- Job: holds a tungsten carbide tip on the axis of a lathe or grinder, as the body of a center that stands still.
- Datum: the body's rear face. All positions run forward from it.
- Machine socket: Morse No. 5, 44.399 mm across at 131.8 mm, narrowing rearwards by 0.05263 mm per mm.
- Tip: a plug 17.3 mm across with a 0.6 mm chamfer at its base. The base sits at 149.54 mm. At 166.54 mm the plug becomes a 60° cone, which the body's outside must continue.
- Loads through the tip: 5,000 N rearwards and 2,500 N sideways, acting at 172.9 mm.
- A flat-ended ejector pushes the rear face at up to 15 kN, sometimes with a blow. Bruises there must not touch the socket.
- Ahead of the socket, 50 mm is the greatest width. The cone will be ground back by 5 mm over its life.
- Tip and taper must run true within 0.002 mm, in coolant and grit.
- 1,000 a year.

Everything here is round about one axis, so the body is turned from 100Cr6 bar and ground on its taper and nose.

The rear end takes the blows. It is a hardened stub, 28.6 mm across and 6 mm long, at least 4.4 mm a side clear of the socket. Radii of 2 mm at its edge and 0.8 mm at its root resist chips and cracks. The 60° center hole for grinding is sunk 0.9 mm under a 120° chamfer, out of the ejector's reach.

Past the gauge line the taper meets a land 44.45 mm across. The land is 10.3 mm long, so 5 mm remains after regrinding.

The tip is silver brazed. Its socket is 17.4 mm across, for a film of 0.05 mm a side. A pad 0.1 mm high on the floor sets the layer beneath the plug. The 0.5 mm corner radius clears the plug's chamfer. At the socket's mouth the steel thins to an edge, which is the weak spot and must be tested under side load.

CAD program (build123d, mm):

```python
"""Body. Steel body along +Z, rear face at the origin."""

from math import radians, tan
from build123d import *

LENGTH = 181.0
BODY_D = 44.45
GAUGE_D = 44.399
TAPER = 0.05263  # on the diameter
GAUGE_Z = 131.8  # 5.19 in from the rear face
SHANK_CHAMFER = 0.5
STUB_D = 28.6
STUB_L = 6.0
STUB_EDGE_R = 2.0
STUB_ROOT_R = 0.8
CENTER_D = 8.0
CENTER_ANGLE = 60
GUARD_D = 10.0
GUARD_ANGLE = 120
PILOT_D = 3.2
PILOT_DEPTH = 7.0
DRILL_ANGLE = 118
POINT_ANGLE = 60
POINT_FLAT_D = 0.6  # smallest end face that the grinder leaves
TIP_D = 17.3
PLUG_L = 17.0
BRAZE_GAP = 0.05  # a side
FLOOR_GAP = 0.1  # braze layer under the plug
PAD_D = 3.0  # stands on the socket's floor and sets that layer
PAD_FOOT_D = 8.0  # a flank that the boring bar's edge clears
SOCKET_D = TIP_D + 2 * BRAZE_GAP
SOCKET_CORNER_R = 0.5


def taper_r(z):
    """Radius of the Morse taper at z from the rear face."""
    return (GAUGE_D + (z - GAUGE_Z) * TAPER) / 2


def cone_z(d):
    """Distance from the rear face at which the point is d across."""
    return LENGTH - (d - POINT_FLAT_D) / 2 / tan(radians(POINT_ANGLE / 2))


LAND_Z = GAUGE_Z + (BODY_D - GAUGE_D) / TAPER
NOSE_Z = cone_z(BODY_D)
MOUTH_Z = cone_z(SOCKET_D)
TIP_Z = cone_z(TIP_D) - PLUG_L
FLOOR_Z = TIP_Z - FLOOR_GAP
PILOT_POINT = PILOT_D / 2 / tan(radians(DRILL_ANGLE / 2))
ON_BASE = (Align.CENTER, Align.CENTER, Align.MIN)


def corner(sketch, r, z):
    return sketch.vertices().sort_by_distance((r, z, 0))[0]


with BuildPart() as body:
    with BuildSketch(Plane.XZ) as section:
        Polygon((0, 0), (STUB_D / 2, 0), (STUB_D / 2, STUB_L), (taper_r(STUB_L), STUB_L), (BODY_D / 2, LAND_Z),
                (BODY_D / 2, NOSE_Z), (SOCKET_D / 2, MOUTH_Z), (SOCKET_D / 2, FLOOR_Z), (0, FLOOR_Z), align=None)
        fillet(corner(section, STUB_D / 2, 0), STUB_EDGE_R)
        fillet(corner(section, STUB_D / 2, STUB_L), STUB_ROOT_R)
        fillet(corner(section, SOCKET_D / 2, FLOOR_Z), SOCKET_CORNER_R)
        chamfer(corner(section, taper_r(STUB_L), STUB_L), SHANK_CHAMFER)
    revolve(axis=Axis.Z)
    with Locations((0, 0, FLOOR_Z)):  # pad in the tip's flat-bottomed socket
        Cone(PAD_FOOT_D / 2, PAD_D / 2, FLOOR_GAP, align=ON_BASE)
    with Locations(Plane.YX):  # center hole
        CounterSinkHole(PILOT_D / 2, CENTER_D / 2, PILOT_DEPTH, CENTER_ANGLE)
        CounterSinkHole(PILOT_D / 2, GUARD_D / 2, PILOT_DEPTH, GUARD_ANGLE)
    with Locations((0, 0, PILOT_DEPTH)):
        Cone(PILOT_D / 2, 0, PILOT_POINT, align=ON_BASE, mode=Mode.SUBTRACT)

result = body.part
```
